Middle gear of a two-stage reduction in a battery toy, 4:1 in each stage. It turns freely on a fixed steel pin, 1.5 mm across.

Axial places are from the inner thrust face:
- The outer thrust face is at 6.2.
- Around the inner one, outside a 3.6 boss, the case wall lies 0.3 further back.
- Motor pinion: acetal, 9 teeth, module 0.4, 20 degrees, profile shift +0.3, at 9.0 centres, from 0 to 2.9.
- Output gear: acetal, 40 teeth, shift -0.3, at 10.0 centres, teeth from 3.2 to 5.8.
- A screw boss of the case, 4.1 across and centred 6.5 from the pin's axis, hangs over the large gear's teeth, down to 3.0.

The motor turns at 7,200 rpm and stalls at 1.2 N mm. The gears are greased once, for life, and noise counts. 400,000 a year.

Ratios and centres give 36 teeth for the large gear and 10 for the small one, with profile shifts of -0.3 and +0.3 to match their mates. The plus shift thickens the roots of the small teeth.

Both mates are acetal, so this gear is nylon: unlike plastics wear less and run more quietly together.

At stall it carries 1.2 × 4 = 4.8 N mm, or 2.4 N at the small teeth's 2.0 mm pitch radius. Over 2.6 of shared width, with a form factor of 0.2, that is 12 MPa at the root.

Overall length is 5.9 in 6.2, for 0.15 of end play each way. The large gear is 2.2 wide and lies a nominal 0.6 from the output gear, or 0.3 with the end play of both taken up. The case's screw boss is nearer: 0.4, or 0.25 with this gear's end play taken up. The small teeth run on to the end, so the output gear keeps its full width to within 0.05.

A 0.25 hub lifts the large gear's web off the case wall. The gates lie on that web, where their marks run clear. The bore is 1.65.

The part in CadQuery (millimetres):

```python
"""Compound gear. Z = 0 is the hub's end, 0.15 from the inner thrust face when the end play is shared equally.
Sizes named _AT are measured from the toy's middle plane, where that thrust face is at 12.1."""

from math import acos, cos, radians, sin, tan
import cadquery as cq

PLAY = 0.15  # running play on a diameter, and end play at each side
MODULE, PRESSURE_ANGLE, SHIFT, BACKLASH = 0.4, 20.0, 0.3, 0.08
IDLER_TEETH = 36
IDLER_PINION_TEETH = 10
IDLER_W = 2.2
GEAR_HUB = 0.25
IDLER_HUB_D = 3.6
PIN_D = 1.5
PLATE_AT, PLATE_T = 10.4, 1.4
COVER_AT = PLATE_AT + PLATE_T
CEILING_AT = 18.3
THRUST = 0.3
SHOULDER_AT = COVER_AT + THRUST + PLAY


def tip_radius(teeth, shift):
    """Pinions are topped a little, to keep a land on their teeth."""
    return MODULE * (teeth / 2 + 1 + shift) - (0.06 if shift > 0 else 0)


def gear_outline(z, teeth, shift):
    """Involute spur teeth, the first on +X."""
    pressure = radians(PRESSURE_ANGLE)
    pitch = MODULE * teeth / 2
    base, root, tip = pitch * cos(pressure), pitch - MODULE * (1.25 - shift), tip_radius(teeth, shift)
    at_pitch = (radians(90) + 2 * shift * tan(pressure)) / teeth - BACKLASH / (4 * pitch)

    def polar(r, angle):
        return r * cos(angle), r * sin(angle)

    def flank(r, side, turn):
        roll = acos(base / max(r, base))
        return polar(r, radians(turn) + side * (at_pitch + tan(pressure) - pressure - tan(roll) + roll))

    radii = [base + (tip - base) * k / 4 for k in range(5)]
    outline = cq.Workplane("XY", origin=(0, 0, z)).moveTo(*flank(root, -1, 0))
    for k in range(teeth):
        turn = 360 * k / teeth
        following = 360 * (k + 1) / teeth
        outline = (
            outline.lineTo(*flank(base, -1, turn))
            .spline([flank(r, -1, turn) for r in radii[1:]], includeCurrent=True)
            .threePointArc(polar(tip, radians(turn)), flank(tip, 1, turn))
            .spline([flank(r, 1, turn) for r in radii[-2::-1]], includeCurrent=True)
            .lineTo(*flank(root, 1, turn))
            .threePointArc(polar(root, radians((turn + following) / 2)), flank(root, -1, following))
        )
    return outline.close()


length = CEILING_AT - PLAY - SHOULDER_AT
wheel = gear_outline(GEAR_HUB, IDLER_TEETH, -SHIFT).extrude(IDLER_W)
pinion = gear_outline(GEAR_HUB + IDLER_W, IDLER_PINION_TEETH, SHIFT).extrude(length - GEAR_HUB - IDLER_W)

result = (
    cq.Workplane("XY")
    .circle(IDLER_HUB_D / 2)
    .extrude(GEAR_HUB)
    .union(wheel)
    .union(pinion)
    .faces(">Z")
    .workplane(origin=(0, 0, 0))
    .hole(PIN_D + PLAY)
    # lead-in at the hub's end of the bore
    .faces("<Z")
    .edges(cq.selectors.RadiusNthSelector(0))
    .chamfer(0.2)
)
```
